Each rotor has two blades that swing freely and fling themselves out. This part carries them on the rotor shaft. Datum: shaft axis, with z = 0 at the shaft's shoulder; mm.

- Shaft: knurled seat, 1.34 in diameter, from z 0 to 3.0. The arm's top is at z −0.5.
- Blades: pivots at x ±6. Each eye is 6.8 across and 1.8 thick with a 2.75 hole, mid-height at z 5.45, and needs about 0.3 of end play.
- Cap: closes the rotor from above at z 6.5. It has 2.7 sockets, 0.6 deep, over the pivots, and a central 1.4 mm screw whose tip reaches z 3.5. Owners undo it to change blades.

At 7,500 rpm each blade pulls outward with about 8 N. The rotor lifts 0.4 N and takes up to 4.5 mN m. Four per craft, so 1,200,000 a year.

The blades turn on this part and the shaft is pressed into it, so it wants a tough plastic that slides well. It is moulded in acetal and parts at its plate.

The plate is 19.4 x 7.2 mm and 1.05 mm thick, with its top at z 4.4. The cap rests on a 4.2 mm central post at z 6.5. That leaves 2.1 mm for a 1.8 mm eye, so the post sets the end play however hard the screw is turned.

The pivots are 2.5 mm pins that reach into the cap's sockets and are held at both ends. Even as a plain cantilever, a pin sees 8 × 1.05 / 1.53 = 5.5 MPa.

Below the plate a 4.6 mm boss grips the knurl over 3 mm, in a bore 0.02 mm under the seat's size. The screw's pilot comes down the same axis, and its tip stops 0.5 mm above the shaft.

The model, in build123d:

```python
"""Rotor hub. Heights count from the underside of the arm: the brief's z = 0 is at HUB_Z."""

import math
from build123d import *

def pair(x, *rest):
    return [(x, *rest), (-x, *rest)]


RIB_DRAFT = 0.6
LEAD_IN = 0.3
PILOT_D = 1.1
SHAFT_L = 16.8
SHAFT_Z = 0.2
HUB_SEAT_D = 1.34
KNURL_PRESS = 0.02  # the shaft's knurl is crossed here, so it also holds the hub down; drawn without the crests that stand 0.05 higher
HUB_Z = 14
HUB_PLATE_Z = 17.35
BLADE_Z = 19.45
CAP_Z = 20.5
HUB_SIZE, HUB_BOSS_D, HUB_POST_D = (19.4, 7.2), 4.6, 4.2
PIVOT_R = 6
PIVOT_D = 2.5
EYE_T = 1.8
END_PLAY = 0.15
CAP_SOCKET = 0.6
CUT = Mode.SUBTRACT


def slope(degrees):
    return math.tan(math.radians(degrees))


class Turned(BasePartObject):
    """A round feature through (radius, height) points."""

    def __init__(self, profile, mode=Mode.ADD):
        points = [(0, profile[0][1]), *profile, (0, profile[-1][1])]
        face = Face(Wire.make_polygon([(r, 0, z) for r, z in points]))
        super().__init__(part=Solid.revolve(face, 360, Axis.Z), mode=mode)


class Boss(Turned):
    """A round post of diameter d at its tip, thicker toward its root; nose chamfers the tip."""

    def __init__(self, d, tip, root, nose=0.0, draft=RIB_DRAFT, mode=Mode.ADD):
        start = [(d / 2 - nose, tip), (d / 2, tip + math.copysign(nose, root - tip))] if nose else [(d / 2, tip)]
        super().__init__([*start, (d / 2 + slope(draft) * abs(root - tip), root)], mode)


class Bore(Turned):
    """A cored hole from its mouth to its floor, with a lead-in."""

    def __init__(self, d, mouth, floor, lead=LEAD_IN, draft=0.0, mode=CUT):
        way, wide = math.copysign(1, floor - mouth), d / 2 + slope(draft) * abs(floor - mouth)
        start = [(wide + lead, mouth), (wide, mouth + way * lead)] if lead else [(wide, mouth)]
        super().__init__([*start, (d / 2, floor)], mode)


face = BLADE_Z - EYE_T / 2 - END_PLAY
with BuildPart() as hub:
    with BuildSketch(Plane.XY.offset(HUB_PLATE_Z)):
        SlotOverall(*HUB_SIZE)
    extrude(amount=face - HUB_PLATE_Z)
    Boss(HUB_BOSS_D, HUB_Z, HUB_PLATE_Z, LEAD_IN)
    Boss(HUB_POST_D, CAP_Z, face)
    with Locations(*pair(PIVOT_R, 0)):
        Boss(PIVOT_D, CAP_Z + CAP_SOCKET - END_PLAY, face, LEAD_IN)
    Bore(HUB_SEAT_D - KNURL_PRESS, HUB_Z, SHAFT_Z + SHAFT_L)
    Bore(PILOT_D, CAP_Z, HUB_Z)

result = hub.part
```
